When a 600 kg telescope positioner is off the telescope it stands on the workshop floor, without its mirror. Please design the foot that it stands on; there are six, so six a year.

Each foot goes into an M12 through thread in an aluminium ring 19.05 mm thick. Its end must hold the ring's underside 50 mm above the floor. The ring's outer edge is 11.7 mm from the thread's axis. It is welded from below to a shell around it, across a 1.5 mm gap, and the foot must stay clear of the bead. On the inner side, the edge of a 17 mm hole comes within 10.3 mm of the axis; a screw is taken out through it, so the foot must not cover it. On an uneven floor three feet may carry everything, 2 kN each.

The feet stay on in service, in rain and frost, and must come out with an ordinary spanner.

This is a short post in compression that must not rust into aluminium, so it is turned from 303 stainless bar with its thread in one piece. Bare stainless steel still makes wet aluminium corrode, and the oxide can lock the thread. Thread and shoulder are therefore coated with an anti-seize paste for stainless steel in aluminium before the foot is screwed in.

The body is 19 mm across, which leaves 2.2 mm to the ring's outer edge and 0.8 mm to the screw's hole. A weld bead more than about 6 mm wide would reach under the shoulder, so the ring's designer is asked to have the bead ground flush with the ring, over a length of 30 mm at each foot, before the foot goes in. It is 50 mm long from floor to shoulder. The load goes through the shoulder: 2,000 N on the roughly 170 mm² outside the thread is 12 MPa, so the thread only holds the pin in place.

A 3 mm relief, 9.4 mm in diameter, lets the shoulder seat fully. The M12 thread follows, and the whole stem is 18 mm, so it ends inside the 19.05 mm ring.

Two flats, 17 mm across and 14 mm long, take the spanner. They start 30 mm above the floor, where a spanner has room.

CAD program (build123d, mm):

```python
"""Stand pin."""

import math
from functools import cache
from typing import NamedTuple
from build123d import *

PITCH = {3: 0.5, 4: 0.7, 5: 0.8, 6: 1, 8: 1.25, 10: 1.5, 12: 1.75, 16: 2}  # ISO 261 coarse
EDGE = 0.5  # lead-in chamfer


class Land(NamedTuple):
    """One diameter of a turned piece, from start to end along its axis."""
    d: float
    start: float
    end: float
    pitch: float = 0  # a thread
    groove: bool = False  # a thread's relief
    raw: bool = False  # left as drilled or drawn, without lead-ins


TUBE_D = 116
DRUM_Z = 50
STAND_PIN_D = 19
STAND_PIN_FLATS = (17, 30, 44)
STAND_PIN = [Land(STAND_PIN_D, 0, DRUM_Z), Land(9.4, DRUM_Z, DRUM_Z + 3, groove=True), Land(12, DRUM_Z + 3, DRUM_Z + 18, PITCH[12])]  # thread and shoulder take anti-seize paste


def contour(lands, inside=False):
    """(radius, z) corners along the lands, with a lead-in on each outer edge but those of a relief."""
    sign, points = -1 if inside else 1, []
    for k, land in enumerate(lands):
        r = land.d / 2
        for z, way, other in ((land.start, 1, lands[k - 1] if k else None), (land.end, -1, lands[k + 1] if k + 1 < len(lands) else None)):
            step = sign * (r - other.d / 2) if other else math.inf
            edge = 0 if step < 0.3 or land.raw or other and other.groove else step if step < 0.65 else min(0.8 * land.pitch or EDGE, 0.6 * step)
            points += [(r - sign * edge, z), (r, z + way * edge)][::way] if edge else [(r, z)]
    return points


def spin(points):
    """Revolves a half section of (radius, z) corners about Z."""
    with BuildSketch(Plane.XZ) as section:
        Polygon(*points, align=None)
    revolve(section.sketch, Axis.Z)


def turn(lands, bore=()):
    """A turned body; a bore that starts above its lower end is blind."""
    inner = contour(bore, inside=True) if bore else [(0, lands[-1].end)]
    if not bore or bore[0].start > lands[0].start:
        inner = [(0, lands[0].start)] + ([(0, bore[0].start), (bore[0].d / 2, bore[0].start)] + inner[2:] if bore else inner)
    spin(contour(lands) + inner[::-1])


def flat(y, start, end, side=1):
    """Cuts away what stands beyond y, from start to end along the axis."""
    with Locations((0, side * (y + TUBE_D / 2), (start + end) / 2)):
        Box(TUBE_D, TUBE_D, end - start, mode=Mode.SUBTRACT)


@cache
def make_stand_pin():
    with BuildPart() as pin:
        turn(STAND_PIN)
        for side in (-1, 1):
            flat(STAND_PIN_FLATS[0] / 2, *STAND_PIN_FLATS[1:], side)
    return pin.part


result = make_stand_pin()
```
